Pushed home, a server power supply must lock in its bay, come free with 25 N or less from a thumb pushing left about 18 mm ahead of the case, and stay locked against 50 N while a mains plug is in. In mm from the case's front lower left corner (x right, y back, z up), the right wall's inside is at x 67.2 and its outside at 68, with a slot from y 6 to 14 above z 35.9 and two 3.1 holes at y 53 and 63.3, z 29.4; the front plate is open from x 54 to 65.6 above z 31.7. The bay offers a latch slot 3 deep, plugs 17 to 19 wide and up to 28 high centre on x 55.6, z 16.2 before an inlet face at y -3, a moulded thumb tab must clip on in front, and 200,000 are needed a year.

One leaf does the whole job. It is 1 mm stainless 420, formed soft in a progressive die with 1.5 mm inside bends, then hardened to 50 HRC.

Riveted at its rear, it bends between the rivets and a stiff shelf. A 20 N push, 71 mm ahead of the first rivet, puts 1,420 N·mm on (20.4 − 3.1) × 1² / 6 = 2.9 mm³, or about 490 MPa. Hardened 420 stands that; peaks at the corners are to be tested.

The catch stands 2.5 mm out, with a square front face and a ramp behind. Shoulders 2.8 mm long on both sides of it rest on the wall and set that height.

A blade hangs 8.8 mm from the plug's axis, so a plug blocks the release. Its flared lip leads wide plugs in. The shelf's rim rides 0.3 mm above the window's sill, which limits twisting past the plug. A barbed prong in front takes the tab.

The model, in OpenSCAD:

```openscad
// Latch. A spring-tempered leaf, riveted at its rear. It carries a stiff shelf with the catch, the cord guard and a barbed prong for the tab.

$fn = 96;
eps = 0.01;

W = 68;
T = 0.8;  // sheet
INLET_Z = 16.2;
INLET_FACE = [23.6, 31, 3];
WINDOW_Z = INLET_Z + INLET_FACE[1] / 2;
// the leaf's upright web, by its left face
WEB_X = 64.4;
WEB_TOP = 37.4;
WEB_FRONT = -13;
// web and rim ride just over the sill, which stops the latch from twisting past a plug
BLADE_Z = 19;
BLADE_GAP = 1.2;
SKID_Z = WINDOW_Z + 0.3;
// the guard's lip leads in a plug of up to 19 x 28
FLARE_L = 4;
FLARE = 25;
FLARE_TOP = 29.7;
// the shelf's length and its stiffening rim
SHELF_X = 57.7;
SHELF_END = 33;
RIM_FRONT = -9;
LEAF_KINKS = [35, 48];
LEAF_END = 69;
LEAF_Z = [20, 14.5];
SCALLOP = 3.2;
LEAF_RIVETS = [[53, 29.4], [63.3, 29.4]];
RIVET_D = 3;
CATCH_Y = 6.5;
CATCH_L = 7;
CATCH_OUT = 2.5;
SHOULDER = 2.8;
PRONG_X = 60;
PRONG_W = 2.6;
PRONG_L = 7.5;
BARB = 0.4;
BARB_Y = -15.5;
LEAF_T = 1;
LEAF_R = 1.5;
LEAF_RELIEF = 1.3;

t = LEAF_T;
wall = W - T;
blade_end = -INLET_FACE[2] - BLADE_GAP;
// where the shelf leaves its bends
top = WEB_TOP - t - LEAF_R;
left = SHELF_X + t + LEAF_R;
right = WEB_X - LEAF_R;
tongue = [CATCH_Y - SHOULDER, CATCH_Y + CATCH_L + SHOULDER];  // its shoulders rest on the wall
guard_end = tongue[0] - LEAF_RELIEF;
leaf_front = tongue[1] + LEAF_RELIEF;
prong = [PRONG_X - PRONG_W / 2, PRONG_X + PRONG_W / 2];
tip = WEB_FRONT - PRONG_L;
lip = [WEB_X + t / 2, WEB_FRONT - 1];

function xy(p) = [p[0], p[1]];
function unit(v) = v / norm(v);

// The arc of radius r that rounds corner b on the way from a to c.
function arc(a, b, c, r) =
    let (
        u = unit(a - b),
        v = unit(c - b),
        half = acos(u * v) / 2,
        centre = b + unit(u + v) * r / sin(half),
        start = b + u * r / tan(half) - centre,
        angle = atan2(start[1], start[0]),
        turn = (180 - 2 * half) * sign(cross(v, u)),
        n = ceil($fn * abs(turn) / 360)
    )
    [for (i = [0:n]) centre + r * [cos(angle + turn * i / n), sin(angle + turn * i / n)]];

// A face from corners [x, y] or [x, y, radius].
module outline(corners) {
    n = len(corners);
    polygon([
        for (i = [0:n - 1])
            let (c = corners[i])
            each len(c) == 3
                ? arc(xy(corners[(i + n - 1) % n]), xy(c), xy(corners[(i + 1) % n]), c[2])
                : [c]
    ]);
}

// A square bend: its axis runs along y, its metal from above the axis round to its right.
module bend(length, t, r) {
    outer = r + t;
    translate([0, length, 0])
        rotate([90, 0, 0])
            linear_extrude(length)
                outline([
                    [r, -eps], [outer, -eps], [outer, outer, outer],
                    [-eps, outer], [-eps, r], [r, r, r],
                ]);
}

// Extrudes a (y, z) face along x.
module extrude_x(length) {
    rotate([90, 0, 90])
        linear_extrude(length)
            children();
}

// the sheet seen from above: flared lip, web, and the leaf's step out to the wall
kink = atan2(wall - t / 2 - lip[0], LEAF_KINKS[1] - LEAF_KINKS[0]);
flare_end = [lip[0] + FLARE_L * sin(FLARE), lip[1] - FLARE_L * cos(FLARE)];
across = [t / 2 * cos(FLARE), t / 2 * sin(FLARE)];
lip_miter = t / 2 * tan(FLARE / 2);
kink_miter = t / 2 * tan(kink / 2);

module sheet() {
    outline([
        flare_end + across,
        [WEB_X + t, lip[1] + lip_miter, 4],
        [WEB_X + t, LEAF_KINKS[0] - kink_miter, 4],
        [wall, LEAF_KINKS[1] - kink_miter, 4 + t],
        [wall, LEAF_END + eps],
        [wall - t, LEAF_END + eps],
        [wall - t, LEAF_KINKS[1] + kink_miter, 4],
        [WEB_X, LEAF_KINKS[0] + kink_miter, 4 + t],
        [WEB_X, lip[1] - lip_miter, 4 + t],
        flare_end - across,
    ]);
}

// cord guard and leaf; the scallop behind the shelf spreads the stress
module guard() {
    outline([
        [WEB_FRONT, top], [WEB_FRONT, FLARE_TOP], [tip, FLARE_TOP], [tip, BLADE_Z],
        [blade_end, BLADE_Z, 0.6], [blade_end, SKID_Z, 0.6],
        [guard_end, SKID_Z, 0.6], [guard_end, top],
    ]);
}

module leaf() {
    difference() {
        outline([
            [leaf_front, top], [leaf_front, LEAF_Z[0], 2], [SHELF_END - 8, LEAF_Z[0], 2],
            [SHELF_END - 2, LEAF_Z[1], 2], [LEAF_END, LEAF_Z[1], 2],
            [LEAF_END, top, 2], [LEAF_KINKS[1] + 2, top, 2], [SHELF_END + 6, top - SCALLOP, 8],
            [SHELF_END, top - SCALLOP, 3], [SHELF_END, top],
        ]);
        for (p = LEAF_RIVETS)
            translate(p)
                circle(d = RIVET_D + 0.1);
    }
}

// shelf, prong and catch
module shelf() {
    outline([
        [right, WEB_FRONT], [right, SHELF_END], [left, SHELF_END], [left, RIM_FRONT - LEAF_RELIEF],
        [SHELF_X, RIM_FRONT - LEAF_RELIEF, 0.6], [SHELF_X, WEB_FRONT, 0.4],
        [prong[0], WEB_FRONT, 0.3], [prong[0], BARB_Y], [prong[0] - BARB, BARB_Y],
        [prong[0], BARB_Y - 1.5], [prong[0], tip, 0.5], [prong[1], tip, 0.5],
        [prong[1], WEB_FRONT, 0.3],
    ]);
}

module catch() {
    outline([
        [right - eps, tongue[0]], [wall, tongue[0], 0.4], [wall, CATCH_Y],
        [W + CATCH_OUT, CATCH_Y, 0.4], [W + CATCH_OUT, CATCH_Y + 1.2, 0.6],
        [wall, CATCH_Y + CATCH_L], [wall, tongue[1], 0.4], [right - eps, tongue[1]],
    ]);
}

// rim: the skid on the sill, and the stop
module rim() {
    outline([
        [RIM_FRONT, top], [RIM_FRONT, SKID_Z, 0.6],
        [SHELF_END, SKID_Z, 0.6], [SHELF_END, top],
    ]);
}

module latch() {
    intersection() {
        linear_extrude(WEB_TOP)
            sheet();
        extrude_x(W) {
            guard();
            leaf();
        }
    }
    for (y = [[WEB_FRONT, guard_end], [leaf_front, SHELF_END]])
        translate([right, y[0], top])
            bend(y[1] - y[0], t, LEAF_R);

    translate([0, 0, WEB_TOP - t])
        linear_extrude(t) {
            shelf();
            catch();
        }
    translate([left, RIM_FRONT, top])
        mirror([1, 0, 0])
            bend(SHELF_END - RIM_FRONT, t, LEAF_R);

    translate([SHELF_X, 0, 0])
        extrude_x(t)
            rim();
}

latch();
```
